We need the frame of a robot's connector box; 300 a year. Origin: robot axis, underside of base. x points to the box, y rearward, z up, millimetres.

- Upright: flat at x 117, M4 threads at y -8, z 70, 195, 320.
- Base: radius 125 up to z 20, but with a straight side at x 125 from y -98 to 0. Its underside has a rebate at z 6.5, from x 91 out to the rim and from y 29 to 65, with M3 threads at (108,38), (99,56). The round shell above has radius 121.5; behind the box it is open up to z 353, from -14° to 52.5° (from x toward y).
- Connectors face -y at y -28, centred on x 147. Openings: 20 × 87 at z 251, 21 × 21 at z 193, 24 × 68 at z 130. M3 fixings: ±8.75 by ±43 round z 130, and ±10 at z 302.5.
- M14 unions at x 133.5 and 155, z 330; M4 earth stud at x 142.5, z 316.
- A separate cover's inner faces lie at x 168, y 97, z 351. Its M3 screws come down at (156,-18), (133,-18), (130,75).

Stay above z 5. Plugging in pushes with 150 N. Indoor clean air.

The frame joins a connector panel to two mounts and a cover. One sheet of 304, 1.5 mm thick, laser-cut and bent, does this without welds or paint.

All four edges of the panel are folded back, which stiffens it against the 150 N push. The left flange lies on the upright and takes its three M4 screws. The right lip, 14 mm wide with its bend, backs the cover. The top becomes a shelf for the cover's screws, cut round the shell. The bottom becomes a floor, with a tongue that reaches under the base.

Bends have a 1.5 mm inside radius, and the side flanges stop short of shelf and floor so that the corners can fold. The tongue's holes are 3.8 mm for M3, because bends scatter.

A thread in 1.5 mm sheet would give M3 only three turns. The M3 fixings and the earth stud therefore get holes for clinch nuts, 4.2 and 5.4 mm. The unions pass 14.2 mm holes and bring their own nuts.

CAD program (OpenSCAD, mm):

```openscad
// Box chassis

$fn = 96;

PLATE_R = 125;
RIM_Z = 20;
SHELL_R = 121.5;
HELPER_FLAT_X = 117;
BOX_X = 169;
BOX_FRONT_Y = -28;
BOX_REAR_Y = 98;
BOX_LOW_Z = 5;
BOX_TOP_Z = 352;
CHASSIS_T = 1.5;
BOX_COVER_T = 1;
// where its flanges, shelf and floor end
CHASSIS_FLANGE_Y = 4;
CHASSIS_FLANGE_Z = [51, 344];
CHASSIS_LIP_W = 11;
SHELF_Y = 86;
BOX_FLOOR_X = 84;
// a clinch nut's hole
CLINCH_M3 = 4.2;
CLINCH_M4 = 5.4;
CHASSIS_SCREWS = [for (z = [70, 195, 320]) [-8, z]];  // y, height
BOX_TOP_SCREWS = [[156, -18], [133, -18], [130, 75]];
// the box's floor reaches under the base
BOX_TONGUE_X = 92;
BOX_TONGUE_Y = [30, 64];
BOX_FLOOR_SCREWS = [[108, 38], [99, 56]];
PANEL_X = 147;  // the connectors' centre line; places on the panel are [right of it, height]
PLATE_SCREWS = [[-10, 302.5], [10, 302.5]];
FITTINGS = [[-13.5, 330], [8, 330]];
EARTH_STUD = [-4.5, 316];
DSUB_Z = 251;
BLANK_Z = 193;
// heavy-duty bulkhead housing, size 16A
SOCKET_Z = 130;
SOCKET_HOLES = [17.5, 86];
SOCKET_WINDOW = [24, 68];
FITTING_HOLE = 14.2;
// in the chassis
DSUB_WINDOW = [20, 87];
DSUB_WINDOW_R = 3;
BLANK_WINDOW = [21, 21];
BLANK_WINDOW_R = 2;
CLEAR_M4 = 4.5;
ABOVE = [0, 0, 1];
BELOW = [0, 0, -1];
RIGHT = [1, 0, 0];
LEFT = [-1, 0, 0];
FRONT = [0, -1, 0];

SOCKET_SCREWS = [for (i = [-1, 1], j = [-1, 1])
    [i * SOCKET_HOLES.x / 2, SOCKET_Z + j * SOCKET_HOLES.y / 2]];

t = CHASSIS_T;
front = BOX_FRONT_Y;
left = HELPER_FLAT_X;
right = BOX_X - BOX_COVER_T;
top = BOX_TOP_Z - BOX_COVER_T;
// where the bends begin
x0 = left + 2 * t;
x1 = right - 2 * t;
y = front + 2 * t;
z0 = BOX_LOW_Z + 2 * t;
z1 = top - 2 * t;
low = CHASSIS_FLANGE_Z[0];
high = CHASSIS_FLANGE_Z[1];
past_base = PLATE_R + 1;
rear = BOX_REAR_Y - 2 * BOX_COVER_T;
rear_r = 2;
eps = 0.1;

module slab(x0, x1, y0, y1, z0, z1) {
    translate([x0, y0, z0]) cube([x1 - x0, y1 - y0, z1 - z0]);
}

module oblong(x0, x1, y0, y1, r) {
    translate([x0, y0]) offset(r) offset(delta = -r) square([x1 - x0, y1 - y0]);
}

// Holes through a sheet whose outer or inner face is at z = 0 and which lies below it.
module drill(points, d) {
    for (p = points)
        translate([p.x, p.y, -t - eps]) cylinder(d = d, h = t + 2 * eps);
}

module window(size, r, height) {
    translate([0, 0, -t - eps])
        linear_extrude(t + 2 * eps)
            oblong(-size.x / 2, size.x / 2, height - size.y / 2, height + size.y / 2, r);
}

// A right-angled bend of inside radius t between two outward directions; it runs along first x second.
module fold(centre, first, second, length) {
    along = cross(first, second);
    multmatrix([for (i = [0:2]) [first[i], second[i], along[i], centre[i]]])
        linear_extrude(length)
            intersection() {
                difference() {
                    circle(2 * t);
                    circle(t);
                }
                square(3 * t);
            }
}

module panel() {
    difference() {
        slab(x0, x1, front, front + t, z0, z1);
        slab(x0 - eps, x0 + 2.5, front - eps, front + t + eps, z0 - eps, low);
        slab(x0 - eps, past_base, front - eps, front + t + eps, z0 - eps, RIM_Z + 1);
    }
}

module shelf() {
    translate([0, 0, top - t])
        linear_extrude(t)
            difference() {
                translate([x0 + 1, y]) square([x1 - x0 - 3, SHELF_Y - y]);
                circle(SHELL_R + 1, $fn = 360);
            }
}

module floor_sheet() {
    translate([0, 0, BOX_LOW_Z])
        linear_extrude(t) {
            difference() {
                polygon(concat(
                    [[past_base, y], [x1, y]],
                    [for (a = [0:5:90]) [x1 - rear_r + rear_r * cos(a), rear - rear_r + rear_r * sin(a)]],
                    [[BOX_FLOOR_X, rear], [BOX_FLOOR_X, 0], [past_base, 0]]
                ));
                circle(past_base, $fn = 360);
            }
            oblong(BOX_TONGUE_X, x1 - 5, BOX_TONGUE_Y[0], BOX_TONGUE_Y[1], 4);
        }
}

difference() {
    union() {
        panel();
        fold([x0, y, low], LEFT, FRONT, high - low);  // flange on the helper upright
        slab(left, left + t, y, CHASSIS_FLANGE_Y, low, high);
        fold([x1, y, RIM_Z + 1], FRONT, RIGHT, high - RIM_Z - 1);  // flange under the cover
        slab(right - t, right, y, y + CHASSIS_LIP_W, RIM_Z + 1, high);
        fold([x0 + 1, y, z1], ABOVE, FRONT, x1 - x0 - 3);  // shelf
        shelf();
        fold([past_base, y, z0], FRONT, BELOW, x1 - past_base);  // floor
        floor_sheet();
    }
    translate([0, 0, BOX_LOW_Z + t]) drill(BOX_FLOOR_SCREWS, 3.8);  // wide, for the bends' scatter
    translate([left + t, 0, 0]) rotate([90, 0, 90]) drill(CHASSIS_SCREWS, CLEAR_M4);
    translate([0, 0, top]) drill(BOX_TOP_SCREWS, CLINCH_M3);
    translate([PANEL_X, front, 0]) rotate([90, 0, 0]) {
        drill(FITTINGS, FITTING_HOLE);
        drill([EARTH_STUD], CLINCH_M4);
        drill(concat(PLATE_SCREWS, SOCKET_SCREWS), CLINCH_M3);
        window(DSUB_WINDOW, DSUB_WINDOW_R, DSUB_Z);
        window(BLANK_WINDOW, BLANK_WINDOW_R, BLANK_Z);
        window(SOCKET_WINDOW, 2, SOCKET_Z);
    }
}
```
